This plate hangs a vacuum frame under a robot's wrist. Datum: the frame's top face, at its centre.

Above sits a steel hub of Ø100, with a Ø25 spigot 4 long and eight M8 threads on Ø50, the first at 22.5°. Below lie four aluminium profiles 30 wide, with slots for M6 nuts: two along x at y = ±155 and two along y at x = ±145. Inside them hang two ejectors (M4 at x = ±35, y = ±50) and two vacuum reservoirs (M5 at x = ±60, y = ±102).

Frame and sheet weigh 179 kg. The lift adds 0.85 m/s², and an off-centre sheet adds 80 N m of tilt.

The forearm passes 40 above the frame, and a conduit of Ø28 must slide between them as the wrist turns. One per robot, 120 a year.

Height is short: 40 mm less the 28 mm conduit leaves 12. A plate of 10 mm uses ten of them, so nothing may stand on top. The M4, M5 and M6 screws are countersunk flush, and the hub's M8 screws come from below through Ø9 holes.

At 320 x 340 mm it ends flush with the outer sides of the four profiles. Eight M6 screws hold it: three in each profile along x, one in each of the others.

I use 6061-T6 to keep weight off the wrist. With the tilt, one side carries about 1,210 N, 145 mm from the hub's inner screws. The hub holds only the plate's middle, so I count a strip as wide as the hub, 100 mm, less the bore and two screw holes: 66 mm, or 1,100 mm³. There the plate sees 1,210 × 145 / 1,100 mm³ = 160 MPa, two thirds of its yield of 240 MPa.

The outline is laser-cut, then the holes are drilled, and the bore is reamed to Ø25 for the spigot. Edges are broken 0.5 mm.

CAD program (FreeCAD, mm):

```python
"""Adapter plate. Its screws are sunk, so that nothing on the frame comes nearer the forearm than the wrist conduit is thick."""

import math
import FreeCAD as App
import Part
from FreeCAD import Vector


def sin(angle):
    return math.sin(math.radians(angle))


def cos(angle):
    return math.cos(math.radians(angle))


def polar(r, angle, about=(0, 0)):
    return (about[0] + r * cos(angle), about[1] + r * sin(angle))


def bolt_circle(d, count, start=0, about=(0, 0)):
    return [polar(d / 2, start + k * 360 / count, about) for k in range(count)]


def grid(xs, ys):
    return [(x, y) for x in xs for y in ys]


def both(v, about=0):
    return (about - v, about + v)


CLEAR = {3: 3.4, 4: 4.5, 5: 5.5, 6: 6.6, 8: 9, 10: 11, 12: 13.5, 14: 15.5}  # ISO 273 medium
SUNK_HEAD = {4: 8.96, 5: 11.2, 6: 13.44, 8: 17.92}  # ISO 10642
EDGE_BREAK = 0.5  # on the cut edges that lie open to the hand
WRIST_SPIGOT = 25
HUB_HOLES = bolt_circle(50, 8, 22.5)
PROFILE_W = 30
INNER_Y, TIE_X = 155, 145
ADAPTER_W, ADAPTER_L, ADAPTER_T = 2 * TIE_X + PROFILE_W, 2 * INNER_Y + PROFILE_W, 10
ADAPTER_SCREWS = grid((-110, 0, 110), both(INNER_Y)) + grid(both(TIE_X), (0,))
EJECTOR_Y = 50
EJECTOR_HOLES = both(35)
TANK_Y = 102
TANK_HOLES = both(60)


def holes(part, points, d):
    """Holes square to the plate, right through."""
    return part.cut([Part.makeCylinder(d / 2, ADAPTER_T, Vector(x, y, 0)) for x, y in points])


def break_edges(part, size=EDGE_BREAK):
    """Chamfers the cut edges of a plate, on its lowest and its highest face."""
    low, high = part.BoundBox.ZMin, part.BoundBox.ZMax
    edges = [e for e in part.Edges if min(abs(e.CenterOfMass.z - low), abs(e.CenterOfMass.z - high)) < 0.01]
    return part.makeChamfer(size, edges)


def sunk_holes(part, points, d, z):
    """Clearance holes for countersunk screws, from the face at z."""
    r, head = CLEAR[d] / 2, SUNK_HEAD[d] / 2
    profile = Part.makePolygon([
        Vector(0, 0, 0),
        Vector(r, 0, 0),
        Vector(r, 0, z - (head - r)),
        Vector(head, 0, z),
        Vector(0, 0, z),
        Vector(0, 0, 0),
    ])
    screw = Part.Face(profile).revolve(Vector(0, 0, 0), Vector(0, 0, 1), 360)
    return part.cut([screw.translated(Vector(x, y, 0)) for x, y in points])


EJECTOR_SCREWS, TANK_SCREWS = grid(EJECTOR_HOLES, both(EJECTOR_Y)), grid(TANK_HOLES, both(TANK_Y))
PLATE_SCREWS = [(ADAPTER_SCREWS, 6), (EJECTOR_SCREWS, 4), (TANK_SCREWS, 5)]

plate = Part.makeBox(ADAPTER_W, ADAPTER_L, ADAPTER_T, Vector(-ADAPTER_W / 2, -ADAPTER_L / 2, 0))
plate = plate.makeFillet(4, [e for e in plate.Edges if e.BoundBox.ZLength > ADAPTER_T / 2])
plate = break_edges(plate)
plate = holes(plate, [(0, 0)], WRIST_SPIGOT)
plate = holes(plate, HUB_HOLES, CLEAR[8])
for points, d in PLATE_SCREWS:
    plate = sunk_holes(plate, points, d, ADAPTER_T)

result = plate
Part.show(result)
```
